A lift's gearmotor drives a chain from its long 8 mm shaft. The chain would overload the gearbox's own bearing, so the shaft's free end needs a support.
- Datum: the gearbox's face, measured along the shaft.
- The chain runs level at 27 mm; its pins sweep out to 33.3 mm. The shaft ends at 42 mm.
- Bearing: 608 (8 x 22 x 7), bonded to the shaft's last 7 mm.
- The support stands on a 5 mm plate whose top lies 50 mm below the shaft. The plate has two 5.5 mm holes at 40 mm, 13 mm to either side of the shaft, for M5 x 14 screws from below.
- Load on the bearing: up to 330 N, level and square to the shaft.
- The bearing is pushed on together with the support, from the shaft's end.
- One a year.

The pull lies in the pillar's own plane, so a flat upright is stiff where it matters: 330 N x 50 mm on a section of 10 x 38 mm gives about 7 MPa at the foot, or 8 MPa with its threads cut. Aluminium 6061-T6 flat bar, milled, is ample.

The pillar starts at 35 mm, which leaves 1.7 mm to the chain's pins. The bearing's seat is bored 7 mm deep in that inner face and made for a press fit. Behind it, an 18 mm hole leaves a shoulder 2 mm wide for the outer ring, so the pillar can push the bearing home.

The top is a half round, 38 mm wide, with 8 mm of wall round the seat. The 10 mm thickness puts the foot's centre line at 40 mm, over the plate's holes. Two M5 threads, 12 mm deep, take the 9 mm of screw that comes through the plate. It is anodised black with the seat masked.

The part in build123d (millimetres):

```python
"""Outboard pillar. Bears the end of the lift motor's shaft, and takes two thirds of the chain's pull off the gearbox.
The origin is on the shaft's axis, in the pillar's inner face, 35 mm from the gearbox's face; z runs away from the gearbox, and y up."""

from build123d import *

PLATE_T = 5
DECK_T = 6
BAR_T = 15
LEAD = 0.5  # lead-in chamfer
PITCH = {3: 0.5, 4: 0.7, 5: 0.8, 6: 1.0, 8: 1.25}
THREAD_DEPTH = {4: 13, 5: 12, 6: 14, 8: 16}
BEARING_608 = (8, 22, 7, 12.5)
BEARING_6002 = (15, 32, 9, 20.4)
SEAT_608 = BEARING_608[1] - 0.01
SEAT_6002 = BEARING_6002[1] - 0.02
DECK_Z = 144
DECK_TOP = DECK_Z + DECK_T
SHAFT_Z = 205
FOOT_PITCH = 26
SHOULDER_D = 26
BRACKET_T = 10
OUTBOARD_W = 38
OUTBOARD_SHOULDER = 18
UNDER = (Align.CENTER, Align.CENTER, Align.MAX)
FLIP = Rot(180, 0, 0)


def facing(origin, z, x=None):
    """A place whose z axis points along z."""
    return Plane(origin, x_dir=x, z_dir=z).location


def bore(d, depth, *places, lead=0.0):
    """A flat-bottomed hole down from each place."""
    with Locations(*places):
        Cylinder(d / 2, depth, align=UNDER, mode=Mode.SUBTRACT)
        if lead:
            Cone(d / 2, d / 2 + lead, lead, align=UNDER, mode=Mode.SUBTRACT)


def pilot_depth(size, depth):
    return depth + 3 * PITCH[size]


def tapped(size, *places, depth=None):
    """A blind tapped hole with its deeper tap drill."""
    depth = depth or THREAD_DEPTH[size]
    bore(size, depth, *places)
    bore(size - PITCH[size], pilot_depth(size, depth), *places)


def round_top(width, drop):
    """A pillar's outline: a half circle about the origin on a foot that lies drop lower."""
    with BuildSketch() as outline:
        Circle(width / 2)
        Rectangle(width, drop, align=(Align.CENTER, Align.MAX))
    return outline.sketch


def feet(drop, t):
    return [facing((side * FOOT_PITCH / 2, -drop, t / 2), (0, -1, 0)) for side in (1, -1)]


def bearing_seat(seat=SEAT_6002, depth=BEARING_6002[2], shoulder=SHOULDER_D):
    """A seat in the face z = 0 of a pillar, with a shoulder for the outer ring."""
    bore(seat, depth, FLIP, lead=LEAD)
    bore(shoulder, BAR_T, FLIP)


PILLAR_DROP = SHAFT_Z - DECK_TOP
BRACKET_DROP = PILLAR_DROP - PLATE_T

with BuildPart() as pillar:
    extrude(round_top(OUTBOARD_W, BRACKET_DROP), BRACKET_T)
    bearing_seat(SEAT_608, BEARING_608[2], OUTBOARD_SHOULDER)
    tapped(5, *feet(BRACKET_DROP, BRACKET_T))

result = pillar.part
```
